Needed: 1,200 a year of a part that closes a worm's bearing housing, keeps its oil in and holds a 32 mm bearing hard against its shoulder under 2.2 kN of outward thrust. From the housing's end face, the bearing's outer ring lies 9.1 mm inside a 32 mm bore, a lock nut 19.6 mm over its corners reaches to 3.1 mm inside, and the shaft's end to 1.5 mm. The housing has four M5 threads on a 42 mm circle and sits in a 60.3 mm recess, 0.8 mm off centre; a fitter must also be able to turn the housing from outside by this part, with a common tool.

The screws must clamp the bearing and not the flange, so a hollow spigot reaches down to the outer ring and the flange stands 0.3 mm off the housing. The spigot is 31.94 mm outside and 27 mm inside, which clears the lock nut. The cavity ends 2 mm beyond the shaft.

An O-ring groove round the spigot keeps the oil in. It leaves a wall of 1.1 mm, the weakest section: 2,200 / 97 mm² is 23 MPa from thrust, and the screws' clamping comes on top. That is the greater load: tightened to 3 N·m, each screw pulls about 3 / (0.2 × 0.005) = 3,000 N, and the four add 12,000 / 97 = 124 MPa. The sum of 147 MPa is half of the 300 MPa or so at which cold-drawn free-cutting steel yields. The usual 5.5 N·m for an M5 would bring it to 250 MPa, so the assembly drawing must call for 3 N·m.

The flange is 58 mm across, clear of the recess even with its offset, and the four M5 screws are countersunk flush. For turning the housing, an 18 mm boss has an 8 mm hexagon socket, 5 mm deep, with 5.5 mm of metal left below it. Free-cutting steel is turned, drilled, broached and blackened.

The part in OpenSCAD (millimetres):

```openscad
// Bearing cap. Its flange stands off, so that the screws clamp the bearing to its shoulder. A key in its socket turns the housing.
// z runs outward along the worm's axis from the worm's middle; the housing's end face is at z = 55.

$fn = 96;
eps = 0.01;

M5 = 5;
BEARING_D = 32;
THRUST_W = 15.9;
THRUST_X = 30;
HOUSING_ENDS = [-71, 55];
SHOULDER_D = 27;
END_CAP_X = 60.5;
END_CAP_FLOOR = 55.5;
END_CAP_CIRCLE = 42;
END_CAP_GROOVE = [29.2, 49.5, 2.5];  // d, z, width
END_CAP_TOP = END_CAP_X + 6;
END_CAP_SOCKET = [8, 5];  // flats, depth

nose = THRUST_X + THRUST_W;
back = HOUSING_ENDS[1] + 0.3;
spigot = BEARING_D - 0.06;
flange = 58;
boss = 18;
edge = 0.6;
boss_edge = 1;


module bolt_circle(d, count, z = 0, start = 0) {
    for (k = [0 : count - 1])
        rotate([0, 0, start + 360 * k / count])
            translate([d / 2, 0, z])
                children();
}

module ring(outer, bore, length) {
    linear_extrude(length)
        difference() {
            circle(d = outer);
            circle(d = bore);
        }
}

module groove(cut) {
    translate([0, 0, cut[1]])
        ring(cut[0] + 10, cut[0], cut[2]);
}

// Clearance hole and countersink for an ISO 10642 head, from z = 0 down.
module countersunk(thread, depth) {
    clear = thread + 0.4;
    sink = 2.24 * thread;
    translate([0, 0, -depth - eps])
        cylinder(d = clear, h = depth + 2 * eps);
    translate([0, 0, -sink / 2])
        cylinder(r1 = 0, r2 = sink / 2 + eps, h = sink / 2 + eps);
}

module hexagon(flats, length) {
    cylinder(d = flats / cos(30), h = length, $fn = 6);
}

module socket(z, flats, deep) {
    translate([0, 0, z - deep - 0.5])
        cylinder(d = flats, h = deep + 0.5 + eps);
    translate([0, 0, z - deep])
        hexagon(flats, deep + eps);
}

module body() {
    rotate_extrude()
        polygon([
            [SHOULDER_D / 2, nose],
            [spigot / 2 - edge, nose],
            [spigot / 2, nose + edge],
            [spigot / 2, back],
            [flange / 2, back],
            [flange / 2, END_CAP_X - edge],
            [flange / 2 - edge, END_CAP_X],
            [boss / 2, END_CAP_X],
            [boss / 2, END_CAP_TOP - boss_edge],
            [boss / 2 - boss_edge, END_CAP_TOP],
            [0, END_CAP_TOP],
            [0, END_CAP_FLOOR],
            [SHOULDER_D / 2, END_CAP_FLOOR]
        ]);
}

module cap() {
    difference() {
        body();
        groove(END_CAP_GROOVE);
        socket(END_CAP_TOP, END_CAP_SOCKET[0], END_CAP_SOCKET[1]);
        bolt_circle(END_CAP_CIRCLE, 4, END_CAP_X, 45)
            countersunk(M5, END_CAP_X - back);
    }
}

cap();
```
